- Outer plate of a robot's short flipper. It steadies the outer end of the tip axle and carries two belt slide blocks.
- Datum: the root axle; x toward the tip; z = 0 on the plate's inner face, outward.
- Threads that it meets: M3 at (78, 0) and (109, 0); M5 in the tip axle at (195, 0); M3 in the blocks at (67.2, ±58.7) and (119.1, ±61.3).
- A turning cap, 14.4 mm across, comes through at the root axle. Its 22 mm head starts at z 2.5. To tension the belt, the plate moves 4.5 out and 3 back past it.
- Wheels turn at z -2 (root) and -2.5 (tip).
- The belt's back runs 69 from the centre line at the root and 78 at the tip.
- A stair edge can press a block with 280 N.
- 12 a year, used wet.

Every millimetre here widens the robot, and the cap's head leaves only 2.5 mm, so the plate is 2 mm thick. Aluminium 6061-T6 gives it strength at low weight. It is flat, so it is laser-cut and then anodised against the wet.

The outline follows the belt: 132 mm wide near the root, 144 mm near the tip, with a rounded point at each end, about 239 mm long in all. Along both runs it stays about 4 to 6 mm inside the belt's back, so the belt meets the stair first.

Round the cap is a slot of 23 x 15.2 mm. It allows 4.8 mm of travel outward and 3.8 mm back, a little more than tensioning needs. The fixing holes are 3.4 mm for M3 and 5.5 mm for M5. There is also a small slot, 11 x 6 mm, beside the cap.

A stair edge on a block bends this thin plate toward the wheels, so the 2 mm gap must be tested under load.

CAD program (CadQuery, mm):

```python
"""Short plate."""

import math
import cadquery as cq

SHORT = 195                                 # flipper, axle to tip axle
T10, ROOT_PINS, TIP_TEETH = 10, 42, 48      # flipper belt pitch; teeth round the root and tip wheels
ROOT_R, TIP_R = (n * T10 / (2 * math.pi) for n in (ROOT_PINS, TIP_TEETH))  # pitch radii
SKIN = 2
POSTS = (78, 109)
BLOCK_W = 16
BLOCK_Y = ROOT_R - 3.5 - BLOCK_W / 2                        # the teeth of the belt slide on the block
BLOCK_SCREWS = (70, 122)
CLEAR = {2: 2.4, 2.5: 2.9, 2.9: 3.4, 3: 3.4, 3.5: 4, 4: 4.5, 5: 5.5, 6: 6.6}


def both_sides(points):
    """Half an outline, and its mirror image about the x axis."""
    return points + [(x, -y) for x, y in points[::-1] if y]


def belt_run(span, side, x):
    """A place on a slide block: x along one run of the belt."""
    angle = math.asin((TIP_R - ROOT_R) / span)
    return (
        x * math.cos(angle) - BLOCK_Y * math.sin(angle),
        side * (x * math.sin(angle) + BLOCK_Y * math.cos(angle)),
    )


span = SHORT

shoulder = 72
plate = (
    cq.Workplane("XY")
    .polyline(both_sides([(span + 29, 0), (span - 20, shoulder), (17, 66), (-19.5, 0)]))
    .close()
    .extrude(SKIN)
    .edges("|Z and (not (<X or >X))").fillet(5)
    .edges("<X or >X").fillet(14)
)

plate = (
    plate.faces(">Z").workplane(origin=(0, 0, 0))
    .pushPoints([(-0.5, 0)]).slot2D(23, 15.2).cutThruAll()  # the plate moves past the cap, 4.5 out and 3 back
    .pushPoints([(26.5, 0)]).slot2D(11, 6).cutThruAll()
    .pushPoints([(span, 0)]).hole(CLEAR[5])
    .pushPoints([(x, 0) for x in POSTS]).hole(CLEAR[3])
    .pushPoints([belt_run(span, side, x) for side in (-1, 1) for x in BLOCK_SCREWS]).hole(CLEAR[3])
)

result = plate
```
